Design the chassis of a small mains box that lies in a lamp's cord. It carries everything inside and is wired open.

Datum: centre of the chassis's underside, x along the box. A drawn cover drops over it, 160.4 x 108.4 mm inside, corner radius 10.2. A slot in each of its ends, 14 mm wide and open from the bottom edge to 21.5 mm up, passes over the cord and its grommet.

- M3 cover screws come through its long sides at x = ±38, 5.5 mm up.
- Cords of 6 mm enter both ends at y = 22, 14.5 mm up, in grommets for a 10 mm hole in 1 mm sheet, 13.5 mm across, which stand 3 mm out from the sheet.
- Choke: 520 g, 140 x 41 mm, on M4 studs 128 apart.
- Fuse holder: 44 x 12 mm, screws 36 apart.
- Terminal block: 17 x 32 mm, screws 16 apart.
- Two cord clamps: 8 x 23 mm, screws 15 apart.
- One M4 earth stud.

The small parts take 2.9 mm screws from below.  Dry indoor use, earthed. 3,000 a year.

An open tray gives the best access for wiring: a flat floor with four separate flanges, laser-cut from 1 mm DC01 and folded. 

Outside the flanges it measures 156.4 x 107.8 mm. That leaves 0.3 mm to the cover at each long side, where the screws pull the two together, and 2 mm at each end, where the grommets' flanges stand 3 mm out and so reach into the cover's slots.

The long flanges are only 12 mm high, enough for clinch nuts at 5.5 mm. The end flanges rise to 26 mm, so that sheet runs all round the 10 mm grommet holes.

The choke fills one side of the floor, at y = −26. The cord's line takes the other, with the terminal block in the middle and a clamp 40 mm to each side of it, so a pull on either cord stops at its clamp. The fuse fits between one clamp and the choke. It is painted with the earth point masked.

CAD program (FreeCAD, mm):

```python
"""Box base."""

import math

import FreeCAD as App
import Part
from FreeCAD import Vector

BEND_R = 1
M3_HOLE = 3.4
CLINCH_D = 4.2
BLOCK_PITCH = 8
STUD_D = 4
BOX_L = 162
BOX_W = 110
BOX_CORNER = 11
COVER_T = 0.8
CORD_Y = 22
CORD_Z = 14.5
COVER_SCREW_X = 38
COVER_SCREW_Z = 5.5
BASE_T, BASE_SIDE_H, BASE_END_H, BASE_SIDE_GAP, BASE_END_GAP, GROMMET_HOLE = 1, 12, 26, 0.3, 2, 10
CHOKE_Y = -26
CHOKE_STUDS = 128
CLAMP_X = 40
CLAMP_SCREWS = 15
BOX_EARTH = (26, 42)
FUSE_AT = (-36, 2)
FUSE_SCREWS = 36
FLOOR_L = BOX_L - 2 * (COVER_T + BASE_END_GAP + BASE_T + BEND_R)
FLOOR_W = BOX_W - 2 * (COVER_T + BASE_SIDE_GAP + BASE_T + BEND_R)
FLOOR_CORNER = BOX_CORNER - COVER_T - BASE_T - BEND_R


def flange(length, height, distance, angle):
    """Flange that rises to height from the floor's edge at distance from the centre, turned by angle about Z."""
    outer = BEND_R + BASE_T
    s = math.sqrt(0.5)

    def point(x, z):
        return Vector(distance + x, -length / 2, z)

    profile = Part.Wire([
        Part.Arc(point(0, 0), point(outer * s, outer * (1 - s)), point(outer, outer)).toShape(),
        Part.LineSegment(point(outer, outer), point(outer, height)).toShape(),
        Part.LineSegment(point(outer, height), point(BEND_R, height)).toShape(),
        Part.LineSegment(point(BEND_R, height), point(BEND_R, outer)).toShape(),
        Part.Arc(point(BEND_R, outer), point(BEND_R * s, outer - BEND_R * s), point(0, BASE_T)).toShape(),
        Part.LineSegment(point(0, BASE_T), point(0, 0)).toShape(),
    ])
    solid = Part.Face(profile).extrude(Vector(0, length, 0))
    return solid.rotated(Vector(0, 0, 0), Vector(0, 0, 1), angle)


CHOKE_HOLES = [(s * CHOKE_STUDS / 2, CHOKE_Y) for s in (1, -1)]
FLOOR_SCREWS = [*[(x, CORD_Y + s * y) for x, y in ((CLAMP_X, CLAMP_SCREWS / 2), (-CLAMP_X, CLAMP_SCREWS / 2), (0, BLOCK_PITCH)) for s in (1, -1)],
                *[(FUSE_AT[0] + s * FUSE_SCREWS / 2, FUSE_AT[1]) for s in (1, -1)]]

part = Part.makeBox(FLOOR_L, FLOOR_W, BASE_T, Vector(-FLOOR_L / 2, -FLOOR_W / 2, 0))
corners = [e for e in part.Edges if abs(e.tangentAt(e.FirstParameter).z) > 0.9]
part = part.makeFillet(FLOOR_CORNER, corners)
holes = [Part.makeCylinder(STUD_D / 2, 3 * BASE_T, Vector(x, y, -BASE_T)) for x, y in [*CHOKE_HOLES, BOX_EARTH]]
holes += [Part.makeCylinder(M3_HOLE / 2, 3 * BASE_T, Vector(x, y, -BASE_T)) for x, y in FLOOR_SCREWS]
part = part.cut(holes)

flanges = []
for angle in (90, 270):
    flanges.append(flange(FLOOR_L - 2 * FLOOR_CORNER, BASE_SIDE_H, FLOOR_W / 2, angle))
for angle in (0, 180):
    flanges.append(flange(FLOOR_W - 2 * FLOOR_CORNER, BASE_END_H, FLOOR_L / 2, angle))
part = part.multiFuse(flanges)

grommet_holes = Part.makeCylinder(GROMMET_HOLE / 2, BOX_L, Vector(-BOX_L / 2, CORD_Y, CORD_Z), Vector(1, 0, 0))
cover_screws = [
    Part.makeCylinder(CLINCH_D / 2, BOX_W, Vector(x, -BOX_W / 2, COVER_SCREW_Z), Vector(0, 1, 0))
    for x in (-COVER_SCREW_X, COVER_SCREW_X)
]

result = part.cut([grommet_holes, *cover_screws]).removeSplitter()
Part.show(result)
```
